Upper half of a tabletop air console, set with one hand by a seated user. Millimetres: x from the centre, y backward, z from the table.
- Meets a tray at z 27. Outline: y −100 to 124, 308 wide at y −15, side arcs R620, corners R54 front, R30 rear. The tray's lip, 2.5 high, stands 1.4 inside.
- 2.9 screws rise 10.5 above towers at (±122, −50, 47) and (±112, 88, 60).
- Control film 186 × 73, R12, centred at y −53.5, z 87, sloping 50°.
- Behind it: M7 potentiometers at x ±57, faces 3.3 deep; central rocker, cut-out 19.4 × 13; key 23 below centre; board 13.3 deep, 2.2 screws at x ±15 and ±68, 25 below centre.
- Knobs 27 across, their lower edges 0.8 deep.
- Front window 147 wide, to z 50; its screws at (±58, −83, 35). Rear port plate 66 wide, to z 46.
- Contents reach z 60; height limit 140.
- 10,000 yearly.

One moulding has to carry the controls, cover the air parts and close on the tray. Injection-moulded ABS with 2.5 mm walls does this at 10,000 a year.

The film rises 73 × sin 50° = 56 mm, so a hump stands out of the low dome just far enough to hold it, 121 mm above the table. The side walls lean 5°, which lets the shell leave a mould parted at the seam.

Each knob has a well 1.3 mm deep with a 2 mm floor. Together they put the potentiometer's face at the required 3.3 mm and hide the knob's lower edge.

The board sits on four fins. They stand upright, not square to the panel, so that they draw with the core. Their screw holes do run square to the panel, across the draw, and are drilled afterwards in a jig.

The case bosses have pilot holes 16 mm deep for 10.5 mm of screw. A radius of 0.8 mm at their roots eases the corner.

The part in CadQuery (millimetres):

```python
"""Top shell."""

import math
import cadquery as cq


def rise(angle):
    return math.tan(math.radians(angle))


WALL = 2.5
DRAFT = 1
PLAY = 0.2
SEAM_Z, FRONT_Y, REAR_Y, HALF_WIDTH, WIDEST_Y = 27, -100, 124, 154, -15
SIDE_R, FRONT_CORNER_R, REAR_CORNER_R, SIDE_LEAN, SHOULDER_R = 620, 54, 30, 5, 4
DOME_CREST = [(-103, 20), (-97, 37), (-90.5, 50), (-76, 62), (-50, 74), (-10, 86), (40, 92), (90, 90), (135, 80)]  # y, z in the middle
DOME_FLANK = [(-103, 20), (-96, 34), (-88, 45), (-73, 54), (-48, 63), (-10, 71), (40, 75), (90, 70), (135, 56)]  # y, z at DOME_X
DOME_X = 155
HUMP_ROWS = [(-90, 100, 0), (-25, 99, 0), (40, 95, 0), (80, 90, 0.5), (116, 83, 6)]  # y, half width at the shoulder, drop under the slope
HUMP_Y, HUMP_Z, HUMP_SLOPE, HUMP_FOOT_Z, HUMP_LEAN, HUMP_R, HUMP_BLEND = -25, 121, 15, 45, 8, 14, 8
ROOT_R = 0.8
LIP_IN, LIP_H = 1.4, 2.5
CASE_POSTS = [(-122, -50, 47), (122, -50, 47), (-112, 88, 60), (112, 88, 60)]  # x, y, height where tower and boss meet
SHORT_SCREW_L = 9.5
PILOT_D = 2.3
PILOT_DEEP = 16
BOSS_D = 6
PORT_W = 66
PORT_TOP = 46
INSERT_W = 147
INSERT_TOP = 50
INSERT_R = 9
EAR_X = 58
EAR_Y = -83
EAR_Z = 33
EAR_T = 2
PANEL_SLOPE, PANEL_Y, PANEL_Z, PANEL_RIM, PANEL_FLARE = 50, -53.5, 87, 1, 58
PANEL = cq.Plane(
    origin=(0, PANEL_Y, PANEL_Z),
    xDir=(1, 0, 0),
    normal=(0, -math.sin(math.radians(PANEL_SLOPE)), math.cos(math.radians(PANEL_SLOPE))),
)
OVERLAY_W = 186
OVERLAY_H = 73
OVERLAY_R = 12
KNOB_X = 57
KEY_Y = -23
KEY_HOLE = 18  # the film over it gives the key its gap and stroke at about 6 N
WELL_D, WELL_FLOOR_D, WELL_DEEP, WELL_FLOOR, POT_HOLE = 29, 26.5, 1.3, 2, 7.3
ROCKER_CUT = (19.4, 13)
POT_FRONT = 10
BOARD_TOP = -WELL_DEEP - WELL_FLOOR - POT_FRONT
BOARD_SCREWS = [(x, -25) for x in (-68, -15, 15, 68)]
BOARD_PILOT = 1.7
BOARD_BOSS_W = 4.4


def plan(inset, z):
    """The console's outline at a height, so far inside the seam."""
    front, rear, widest = FRONT_Y + inset, REAR_Y - inset, HALF_WIDTH - inset
    front_x, rear_x = (
        HALF_WIDTH - SIDE_R + math.sqrt((SIDE_R - inset) ** 2 - (y - WIDEST_Y) ** 2) for y in (front, rear)
    )
    outline = (
        cq.Sketch()
        .segment((-front_x, front), (front_x, front))
        .arc((front_x, front), (widest, WIDEST_Y), (rear_x, rear))
        .segment((rear_x, rear), (-rear_x, rear))
        .arc((-rear_x, rear), (-widest, WIDEST_Y), (-front_x, front))
        .assemble()
        .vertices("<Y")
        .fillet(FRONT_CORNER_R - inset)
        .reset()
        .vertices(">Y")
        .fillet(REAR_CORNER_R - inset)
        .reset()
    )
    return cq.Workplane("XY", origin=(0, 0, z)).placeSketch(outline)


def dome(inset):
    """The leaning side wall under the crowned top. The room inside it runs on below the seam, where its shoulder's radius runs out at the front."""
    sections = []
    for x, points in ((-DOME_X, DOME_FLANK), (0, DOME_CREST), (DOME_X, DOME_FLANK)):
        line = cq.Edge.makeSpline([cq.Vector(y, z, 0) for y, z in points])
        points = []
        for k in range(17):
            spot, along = line.positionAt(k / 16), line.tangentAt(k / 16)
            points.append((spot.x + along.y * inset, spot.y - along.x * inset))
        sections.append(
            cq.Workplane("YZ", origin=(x, 0, 0))
            .spline(points)
            .lineTo(points[-1][0], 0)
            .lineTo(points[0][0], 0)
            .close()
            .val()
        )
    walls = plan(inset * (1 - rise(SIDE_LEAN)), SEAM_Z - inset).extrude(HUMP_Z, taper=SIDE_LEAN)
    body = cq.Workplane(obj=cq.Solid.makeLoft(sections)).intersect(walls)
    return body.faces(">Z").edges().fillet(SHOULDER_R - inset)


def hump(inset, front):
    """The raised middle, whose sloping front is the panel."""
    sections = []
    for y, half, drop in HUMP_ROWS:
        top, half = HUMP_Z - (y - HUMP_Y) * rise(HUMP_SLOPE) - drop - inset, half - inset
        foot = half + (top - HUMP_FOOT_Z) * rise(HUMP_LEAN)
        section = (
            cq.Sketch()
            .polygon([(-foot, HUMP_FOOT_Z), (foot, HUMP_FOOT_Z), (half, top), (-half, top), (-foot, HUMP_FOOT_Z)])
            .vertices(">Y")
            .fillet(HUMP_R - inset)
            .reset()
        )
        sections.append(section.faces().val().outerWire().moved(cq.Plane.XZ(origin=(0, y, 0)).location))
    return (
        cq.Workplane(obj=cq.Solid.makeLoft(sections))
        .cut(cq.Workplane(PANEL).workplane(offset=front).rect(999, 999).extrude(999))
        .faces(cq.selectors.ParallelDirSelector(PANEL.zDir))
        .edges()
        .filter(lambda e: e.Center().z > HUMP_FOOT_Z + 1)
        .fillet(2)
    )


def panel_recess(grow, floor):
    """The overlay's seat, with its flared rim."""
    seat, rim = (
        cq.Sketch().rect(OVERLAY_W + 2 * g, OVERLAY_H + 2 * g).vertices().fillet(OVERLAY_R + g).reset()
        for g in (grow, grow + 12 * rise(PANEL_FLARE))
    )
    return (
        cq.Workplane(PANEL)
        .workplane(offset=floor)
        .placeSketch(seat, rim.moved(cq.Location((0, 0, 12))))
        .loft()
    )


def notch(y, width, top, radius, depth):
    """An opening that stands on the seam, from y backward."""
    foot = width / 2 + (top - SEAM_Z) * rise(DRAFT)
    outline = (
        cq.Sketch()
        .polygon([(-foot, SEAM_Z), (foot, SEAM_Z), (width / 2, top), (-width / 2, top), (-foot, SEAM_Z)])
        .vertices(">Y")
        .fillet(radius)
        .reset()
    )
    return cq.Workplane("XZ", origin=(0, y, 0)).placeSketch(outline).extrude(-depth)


def shell_skin():
    skin = dome(0).union(hump(0, PANEL_RIM))
    # the hump's foot is the one opening in the crowned top
    foot = [edge for face in skin.faces().vals() for wire in face.innerWires() for edge in wire.Edges()]
    skin = skin.newObject(foot).fillet(HUMP_BLEND)
    skin = skin.cut(panel_recess(0.5, 0))
    for x in (-KNOB_X, KNOB_X):  # the knobs' wells
        skin = skin.cut(
            cq.Workplane(
                obj=cq.Solid.makeCone(
                    WELL_FLOOR_D / 2,
                    WELL_FLOOR_D / 2 + 2 * rise(PANEL_FLARE),
                    2,
                    PANEL.toWorldCoords((x, 0, -WELL_DEEP)),
                    PANEL.zDir,
                )
            )
        )
    return skin


def board_boss(x, y):
    """A fin behind the panel, upright so that it leaves the mould, with a face for the board."""
    face = PANEL.toWorldCoords((x, y, BOARD_TOP))
    spread = 2 * 26 * rise(0.5)
    fin = (
        cq.Workplane("XY", origin=(x, face.y + 2 - 16 / 2, face.z - 4))
        .rect(BOARD_BOSS_W, 16)
        .workplane(offset=26)
        .rect(BOARD_BOSS_W + spread, 16 + spread)
        .loft()
    )
    return fin.intersect(
        cq.Workplane(PANEL)
        .workplane(offset=BOARD_TOP)
        .center(x, y - 3)
        .box(10, 30, -BOARD_TOP - 1.5, centered=(True, False, False))
    )


def shell_room():
    """What the core of the top shell's mould forms: the room less its bosses, with the rebate and both notches."""
    room = (
        dome(WALL)
        .union(hump(WALL, -WALL + 0.5))
        .cut(panel_recess(1.5, -WALL))
        .union(plan(LIP_IN - PLAY, SEAM_Z).extrude(LIP_H + PLAY, taper=SIDE_LEAN))
    )
    up = cq.Vector(0, 0, 1)
    for x, y, z in CASE_POSTS + [(side * EAR_X, EAR_Y, EAR_Z + EAR_T) for side in (-1, 1)]:
        base = cq.Vector(x, y, z)
        boss = cq.Solid.makeCone(BOSS_D / 2, BOSS_D / 2 + 25 * rise(0.6), 25, base, up)
        room = room.cut(cq.Workplane(obj=boss))
        if (x, y, z) in CASE_POSTS:
            root = cq.selectors.BoxSelector((x - 5, y - 5, z + 1), (x + 5, y + 5, z + 30), boundingbox=True)
            room = room.edges(root).fillet(ROOT_R)
        pilot = cq.Solid.makeCone(PILOT_D / 2 + 0.05, PILOT_D / 2 - 0.1, PILOT_DEEP, base, up)
        room = room.union(cq.Workplane(obj=pilot))
    for x in (-KNOB_X, KNOB_X):
        well = cq.Solid.makeCone(
            WELL_D / 2, WELL_D / 2 + 2.5, 1, PANEL.toWorldCoords((x, 0, -WELL_DEEP - WELL_FLOOR)), PANEL.zDir
        )
        room = room.cut(cq.Workplane(obj=well))
    for x, y in BOARD_SCREWS:
        room = room.cut(board_boss(x, y))
    return room.union(
        notch(FRONT_Y - 2, INSERT_W + 2 * PLAY, INSERT_TOP + PLAY, INSERT_R + PLAY, 15)
    ).union(notch(REAR_Y - 8, PORT_W + 2 * PLAY, PORT_TOP + PLAY, 4, 10))


def panel_openings():
    """The holes for the two bushes, the rocker and the key."""
    bushes = (
        cq.Workplane(PANEL)
        .workplane(offset=-WELL_DEEP - WELL_FLOOR)
        .pushPoints([(-KNOB_X, 0), (KNOB_X, 0)])
        .circle(POT_HOLE / 2)
        .extrude(WELL_FLOOR)
    )
    rocker = cq.Workplane(PANEL).rect(*ROCKER_CUT).extrude(-WALL)
    outline = cq.Sketch().rect(KEY_HOLE, KEY_HOLE).vertices().fillet(5).reset()
    key = cq.Workplane(PANEL).placeSketch(outline.moved(cq.Location((0, KEY_Y, 0)))).extrude(-WALL)
    return bushes.union(rocker).union(key)


def make_top_shell():
    pilots = (
        cq.Workplane(PANEL)
        .workplane(offset=BOARD_TOP)
        .pushPoints(BOARD_SCREWS)
        .circle(BOARD_PILOT / 2)
        .extrude(SHORT_SCREW_L)
    )
    return shell_skin().cut(shell_room()).cut(panel_openings()).cut(pilots)


result = make_top_shell()
```
